The front and back sides of a shoe bench's seat need a cover over the raw board core, where sitters' legs rub and damp cloths wipe; two a bench make 10,000 a year. The core is 1,190 mm long and 25 mm thick, its ends already carry covers 1 mm thick that must be hidden at the corners, and bolt heads on the frame below stand 6 mm out from the core's side, so the cover should stay within them.

A glued PVC band keeps water out of the core, takes rubbing and can be matched to the board's face. It is extruded in one section and cut to length, so it needs no tool of its own for this bench.

The length is 1,190 + 2 x 1 = 1,192 mm: the band runs over the ends of the short covers, and no joint shows from the front. Its height is the board's 25 mm.

One millimetre is thick enough to trim a 0.5 mm bevel along both outer edges, so that the back of a knee doesn't meet a sharp corner, and it stays well inside the bolt heads.

The model, in CadQuery:

```python
"""Long edging."""

import cadquery as cq

LENGTH = 1202
GUSSET_T = 2.5
BOLT_HEAD = 4
BOARD_T = 25                     # seat and shelf
SEAT_OVERHANG = 1.5              # past legs and rails
EDGING_T, EDGE_BREAK = 1, 0.5
HALF_X = LENGTH / 2 - BOLT_HEAD - GUSSET_T   # outer faces of legs
SEAT_L = 2 * (HALF_X + SEAT_OVERHANG - EDGING_T)
LONG_EDGING_L = SEAT_L + 2 * EDGING_T


def edging_section(t):
    return [(0, 0), (0, BOARD_T), (EDGE_BREAK - t, BOARD_T), (-t, BOARD_T - EDGE_BREAK), (-t, EDGE_BREAK), (EDGE_BREAK - t, 0)]


length = LONG_EDGING_L
t = EDGING_T

band = (
    cq.Workplane("YZ")
    .polyline(edging_section(t))
    .close()
    .extrude(length / 2, both=True)
)

result = band
```
